Two ball bearings, 20 x 37 x 9 mm, carry a slow turntable on a fixed 20 mm shaft. Something has to keep their inner rings apart while a nut above clamps the stack against a shoulder below.

- The lower bearing's underside is at 0 and the upper one's at 25 mm.
- The inner rings' faces are 25.4 mm across; beyond that come the seals, which mustn't be touched.
- The turntable's bore around it is 33 mm and turns.
- A spring washer under the upper outer ring sets the preload.
- The fitter drops the part over the shaft by hand.
- Sealed, dry space; 200 a year.

The gap between the inner rings is 25 - 9 = 16 mm, so that is the length. The outside is 25 mm: it uses nearly all of the ring's face, stays off the seals and leaves 4 mm to the turning bore. Inside, 20.2 mm drops over the shaft without play that matters, since the bearings do the locating.

The preload comes from the spring washer, so a few hundredths of error in length only change how far the washer is pressed. What counts is that both ends are square, and plain turning gives that. The clamp puts little stress on a 2.4 mm wall, so 6061 bar is enough. Small chamfers inside both ends help it over the shaft's edge.

The model, in FreeCAD:

```python
"""Bearing spacer. Its lower end is at z = 0, which is 9 mm in the brief. PAN_BEARING_Z counts from the shelf under the turret, 61 mm below the brief's 0."""

import FreeCAD as App
import Part
from FreeCAD import Vector

PAN_BEARING = (20, 37, 9)
PAN_BEARING_Z = (61, 86)
SPACER_D, SPACER_L = 25, PAN_BEARING_Z[1] - PAN_BEARING_Z[0] - PAN_BEARING[2]


def half_section(points):
    """A closed outline of (radius, height) points, to be revolved about z."""
    corners = [Vector(r, 0, z) for r, z in points]
    return Part.Face(Part.makePolygon(corners + corners[:1]))


def turned(points):
    return half_section(points).revolve(Vector(0, 0, 0), Vector(0, 0, 1), 360)


inner, outer = PAN_BEARING[0] / 2 + 0.1, SPACER_D / 2

result = turned([(inner + 0.3, 0), (outer, 0), (outer, SPACER_L), (inner + 0.3, SPACER_L), (inner, SPACER_L - 0.3), (inner, 0.3)])
Part.show(result)
```
